A wheeled hospital cabinet gets knocked against door frames. Each of its four top corners needs a guard.

- Datum: the frame's outer corner, where two side faces and the top meet at right angles.
- Both side faces are 40 mm profile. Each has a vertical slot, 8.2 mm wide, 20 mm from the corner edge, which takes M6 slot nuts from above.
- A power unit stands on the top. It begins 24 mm in from one side face and, at two of the corners, is flush with the other; which face is which changes from corner to corner. One part must fit all four.
- The guard may stand at most 25 mm proud of any face.
- Knocks come from the side and from above, at walking pace. No screw head may touch what is hit.
- 120 a year.

At 120 a year a mould does not pay, so the guard is sintered from PA12, which is tough and can take a ball shape with an inside corner.

The outside is a 28 mm radius ball that tapers to a 12 mm radius tip along the corner's diagonal. It stands 16 mm proud of all three faces and is about 19 mm thick over the corner itself, where the knocks land.

The frame's corner is cut out of it. Above the top, the room for the power unit is cut in both directions, 1 mm clear, so the same part fits left and right corners.

One M6 screw goes into each side slot, 22 mm below the top. Its 12.6 mm counterbore leaves 4.5 mm of nylon under the washer and sinks the head below the ball's surface. Two screws on faces at right angles keep the guard from turning.

The model, in build123d:

```python
"""Bumper. A ball corner; the frame's corner is the origin, and the frame lies toward +x, +y and -z."""

import math
from collections import namedtuple
from build123d import *

X, Y, Z = Vector(1, 0, 0), Vector(0, 1, 0), Vector(0, 0, 1)
BASE = (Align.CENTER, Align.CENTER, Align.MIN)
CLEAR = {3: 3.4, 4: 4.5, 5: 5.5, 6: 6.6, 8: 9}


def polar(radius, degrees):
    return radius * math.cos(math.radians(degrees)), radius * math.sin(math.radians(degrees))


PROFILE = 40
HALF = PROFILE / 2
WIDTH = 480
BUMPER_BALL, BUMPER_IN, BUMPER_TIP, BUMPER_OUT = 28, 13, 12, 4
BUMPER_SCREW, BUMPER_WALL = 22, 4.5
UPS_W = 432
Bore = namedtuple("Bore", "at along d depth kind pitch")


def plain(at, along, d, depth):
    return Bore(Vector(at), Vector(along), d, depth, "plain", 0)


def tap_drill(d, pitch):
    return round(d - pitch + 0.01, 1)


def seat(at, out=Z, x=None):
    """The place at a point whose z looks along out."""
    return Plane(Vector(at), x_dir=x, z_dir=out).location


def drill(holes):
    for hole in holes:
        with Locations(seat(hole.at, hole.along)):
            Cylinder(hole.d / 2, hole.depth, align=BASE, mode=Mode.SUBTRACT)
            if hole.kind == "blind":
                Cylinder(tap_drill(hole.d, hole.pitch) / 2, hole.depth + 2 * hole.pitch, align=BASE, mode=Mode.SUBTRACT)


def block(xs, ys, zs, mode=Mode.ADD):
    with Locations((min(xs), min(ys), min(zs))):
        Box(*(abs(b - a) for a, b in (xs, ys, zs)), align=Align.MIN, mode=mode)


far, near = -BUMPER_IN * math.sqrt(3), BUMPER_OUT * math.sqrt(3)
lean = math.degrees(math.asin((BUMPER_BALL - BUMPER_TIP) / (near - far)))
on = lambda radius, centre, angle: (polar(radius, angle)[0], centre + polar(radius, angle)[1])
diagonal, ups_side = Vector(-1, -1, 1).normalized(), (WIDTH - UPS_W) / 2 - 1
with BuildPart() as part:
    with BuildSketch(Plane((0, 0, 0), x_dir=X - Y, z_dir=(X - Y).cross(diagonal))):
        with BuildLine():
            ThreePointArc((0, far - BUMPER_BALL), on(BUMPER_BALL, far, 0), on(BUMPER_BALL, far, lean))
            Line(on(BUMPER_BALL, far, lean), on(BUMPER_TIP, near, lean))
            ThreePointArc(on(BUMPER_TIP, near, lean), on(BUMPER_TIP, near, 70), (0, near + BUMPER_TIP))
            Line((0, near + BUMPER_TIP), (0, far - BUMPER_BALL))
        make_face()
    revolve(axis=Axis((0, 0, 0), diagonal))
    block((0, 60), (0, 60), (-60, 0), Mode.SUBTRACT)
    block((ups_side, 60), (-1, 60), (0, 60), Mode.SUBTRACT)
    block((-1, 60), (ups_side, 60), (0, 60), Mode.SUBTRACT)
    for along, out in ((X, -Y), (Y, -X)):
        at = along * HALF - Z * BUMPER_SCREW
        drill([plain(at, out, CLEAR[6], 20), plain(at + out * BUMPER_WALL, out, 12.6, 20)])

result = part.part
```
